Design the housing that carries one driven wheel's shaft on a vehicle's drive unit. Measure from the side plate's inner face, inward.

- The shaft runs in two sealed ball bearings, 20 x 47 x 14 mm, with an 18 mm spacer between them.
- The side plate has a recess 52 mm in diameter and 3 mm deep, round a 41 mm hole. Four M5 screws come through it on a 61 mm circle.
- The wheel's middle lies 58 mm outside the face. It carries 485 N, and up to 290 N sideways at the floor, 75 mm below the axis.
- Motors run alongside and leave 84 mm between them, centred on the shaft. Inward there is 70 mm.
- The bearings must line up with each other and with the recess.

We need 400 a year, for dusty indoor floors.

Both bearing seats and the locating spigot have to share one axis, so the housing is turned from 6061 with all three cut in one chucking.

The bore is 47 mm right through to a lip 4 mm thick, opened to 41 mm, which stops the inner bearing. Bearings and spacer add up to 14 + 18 + 14 = 46 mm. That is exactly the room from the lip to the floor of the side plate's recess, so the plate holds the stack and no retaining ring is needed.

The spigot is 51.97 mm in diameter and 2.9 mm long, so the housing seats on its flange and not on the recess's floor.

The outside is 72 mm, which leaves 6 mm to each motor. Four M5 threads, 14 mm deep, lie in the wall with 4.5 mm of metal to the bore.

The wheel loads the outer bearing with about 485 x 94 / 32 + 290 x 75 / 32 = 2100 N, which the full-length seat spreads well.

The part in FreeCAD (millimetres):

```python
"""Bearing housing, about the shaft's axis: z = 0 is its inner end, z points outward to the wheel, and the side plate's inner face lies at z = 47."""

import math
import FreeCAD as App
import Part
from FreeCAD import Vector

PITCH = {3: 0.5, 4: 0.7, 5: 0.8, 6: 1, 8: 1.25, 10: 1.5}
HOUSING_CIRCLE = 61
HOUSING_SPIGOT = 52
HOUSING = ([(72, 47), (HOUSING_SPIGOT - 0.03, 2.9)], [(41, 4), (47, 45.9)])  # seats of two 6204


def polar(diameter, count, start=45):
    turns = [math.radians(start + 360 * k / count) for k in range(count)]
    return [(diameter / 2 * math.cos(a), diameter / 2 * math.sin(a)) for a in turns]


def holes(body, start, end, diameter, points):
    low, depth = min(start, end), abs(end - start)
    return body.cut([Part.makeCylinder(diameter / 2, depth, Vector(x, y, low)) for x, y in points])


def blind_taps(body, face, way, size, depth, points):
    """Threads to depth, in holes drilled three pitches deeper."""
    body = holes(body, face, face + way * depth, size, points)
    return holes(body, face, face + way * (depth + 3 * PITCH[size]), round(size - PITCH[size] + 0.01, 1), points)


def stepped(steps, edge, inside=False):
    """Half the outline (r, z) of diameters in a row, with every outside corner chamfered."""
    line, z, sign = [], 0, -1 if inside else 1
    for k, (diameter, length) in enumerate(steps):
        r = diameter / 2
        proud = [not 0 <= j < len(steps) or sign * (diameter - steps[j][0]) > 2 * edge for j in (k - 1, k + 1)]
        line += [(r - sign * edge, z), (r, z + edge)] if proud[0] else [(r, z)]
        z += length
        line += [(r, z - edge), (r - sign * edge, z)] if proud[1] else [(r, z)]
    return line


def turned(sizes, edge=0.5):
    """Revolves an outside and a bore about z."""
    outside, bore = stepped(sizes[0], edge), stepped(sizes[1], edge, inside=True)
    corners = [Vector(r, 0, z) for r, z in outside + bore[::-1]]
    profile = Part.Face(Part.makePolygon(corners + corners[:1]))
    return profile.revolve(Vector(0, 0, 0), Vector(0, 0, 1), 360)


part = turned(HOUSING)
part = blind_taps(part, HOUSING[0][0][1], -1, 5, 14, polar(HOUSING_CIRCLE, 4))

result = part
Part.show(result)
```
